- Carries the water lance of a cleaning drone under its nose and holds it at an angle set by hand.
- Datum: the lance's pivot axis, x forward, z up.
- Above: a flat face at z 19.5, with four M4 screws at x −33.5 and −0.5, y ±15.
- Below that face: the lance's nylon box, 44 mm wide, from x −12 to 54 and z −36 to 7 with the lance level. An M5 bolt passes through the pivot.
- Each side of the box has a brass M5 insert, 42 mm from the pivot and 14° below the lance's line.
- Range 15° up and 15° down from level, with a definite end both ways.
- A jerk on the hose turns the lance with up to 11 N m; the jet pushes back with 35 N.
- Wet, with cleaning agents. 100 a year.

Two cheeks and a top are one folded channel, so I cut it from 2 mm sheet and bend both cheeks down. 5052 takes the 3 mm inside radius well. The cheeks stand 44.4 mm apart, 0.2 mm clear of the box on each side, so the clamp screws can draw them in.

Each cheek has a 5.4 mm pivot hole and a curved slot of the same width at 42 mm radius. The slot's length lets an M5 screw travel exactly 30°, so its ends are the stops. At that radius 11 N m is 260 N, or 130 N of friction for each of the two screws, which an M5 gives easily.

The four 4.5 mm holes in the top end about 2 mm from the bends. They are drilled after folding, so that bending does not pull them oval. The cheeks are shallower toward the rear.

CAD program (CadQuery, mm):

```python
"""Cradle, drawn from the airframe's origin: the brief's datum, the lance's pivot, lies at (150, 0, -43). x is forward and z up in both."""

from math import cos, degrees, radians, sin
import cadquery as cq

CLEARANCE = {3: 3.4, 4: 4.5, 5: 5.5}
BEAM_H = 36
BEAM_X = {"front": (111, 155), "rear": (128, 172)}  # inner and outer wall
BEAM_SCREW_IN = 5.5
BEAM_SCREW_Y = 10
KEEL_SCREW_Y = 15
PLATE_T = 1.5
DECK_Z = BEAM_H / 2 + PLATE_T
LANCE_PIVOT = (150, 0, -43)
LANCE_RANGE = 15
BOX_W = 44
SET_R, SET_ANGLE = 42, -14  # the clamp screws draw the cheeks onto brass inserts
CRADLE_T, CRADLE_PLAY, CRADLE_R = 2, 0.2, 3
CHEEK = [(110, -26), (110, -34, 4), (140, -60, 10), (178, -74, 10), (203, -74, 6), (203, -26)]
GIMBAL_T = 4
FAR = 400


def beam_screws(end, wall, y=BEAM_SCREW_Y):
    """Two screws in the inner (0) or the outer (1) wall."""
    x = BEAM_X[end][wall] + (BEAM_SCREW_IN if wall == 0 else -BEAM_SCREW_IN)
    return [(x if end == "front" else -x, side * y) for side in (1, -1)]


def keel_screws(end):
    return beam_screws(end, 0, KEEL_SCREW_Y) + beam_screws(end, 1, KEEL_SCREW_Y)


CRADLE_SCREWS = keel_screws("front")
CRADLE_TOP = -DECK_Z - GIMBAL_T
CRADLE_HALF = BOX_W / 2 + CRADLE_PLAY + CRADLE_T
SET_SLOT_W = 5.4


def polar(radius, angle):
    return radius * cos(radians(angle)), radius * sin(radians(angle))


def cheek_cuts():
    """The pivot's hole and the clamp screw's slot in a cheek: (x, z)."""
    trim = degrees((SET_SLOT_W - 5) / 2 / SET_R)
    start = SET_ANGLE - LANCE_RANGE + trim
    end = SET_ANGLE + LANCE_RANGE - trim
    inner, outer = SET_R - SET_SLOT_W / 2, SET_R + SET_SLOT_W / 2
    pivot = cq.Workplane("XZ", origin=LANCE_PIVOT).circle(SET_SLOT_W / 2).extrude(FAR, both=True)
    slot = (
        cq.Workplane("XZ", origin=LANCE_PIVOT)
        .moveTo(*polar(inner, start))
        .threePointArc(polar(inner, SET_ANGLE), polar(inner, end))
        .tangentArcPoint(polar(outer, end), relative=False)
        .threePointArc(polar(outer, SET_ANGLE), polar(outer, start))
        .tangentArcPoint(polar(inner, start), relative=False)
        .close()
        .extrude(FAR, both=True)
    )
    return pivot.union(slot)


half, r, t, foot = CRADLE_HALF, CRADLE_R, CRADLE_T, CHEEK[3][1]
channel = (
    cq.Workplane("XY", origin=(0, 0, foot))
    .box(FAR, 2 * half, CRADLE_TOP - foot, centered=(False, True, False))
    .edges("|X and >Z")
    .fillet(r + t)
)
inside = (
    cq.Workplane("XY", origin=(0, 0, foot))
    .box(FAR, 2 * (half - t), CRADLE_TOP - t - foot, centered=(False, True, False))
    .edges("|X and >Z")
    .fillet(r)
)

cheek = (
    cq.Workplane("XZ")
    .polyline([(CHEEK[0][0], 0), *[p[:2] for p in CHEEK[1:-1]], (CHEEK[-1][0], 0)])
    .close()
    .extrude(FAR, both=True)
)
for x, z, radius in CHEEK[1:-1]:
    cheek = cheek.edges("|Y").edges(cq.selectors.NearestToPointSelector((x, 0, z))).fillet(radius)

screws = (
    cq.Workplane("XY", origin=(0, 0, CRADLE_TOP))
    .pushPoints(CRADLE_SCREWS)
    .circle(CLEARANCE[4] / 2)
    .extrude(-t)
)

result = channel.cut(inside).intersect(cheek).cut(cheek_cuts()).cut(screws)
```
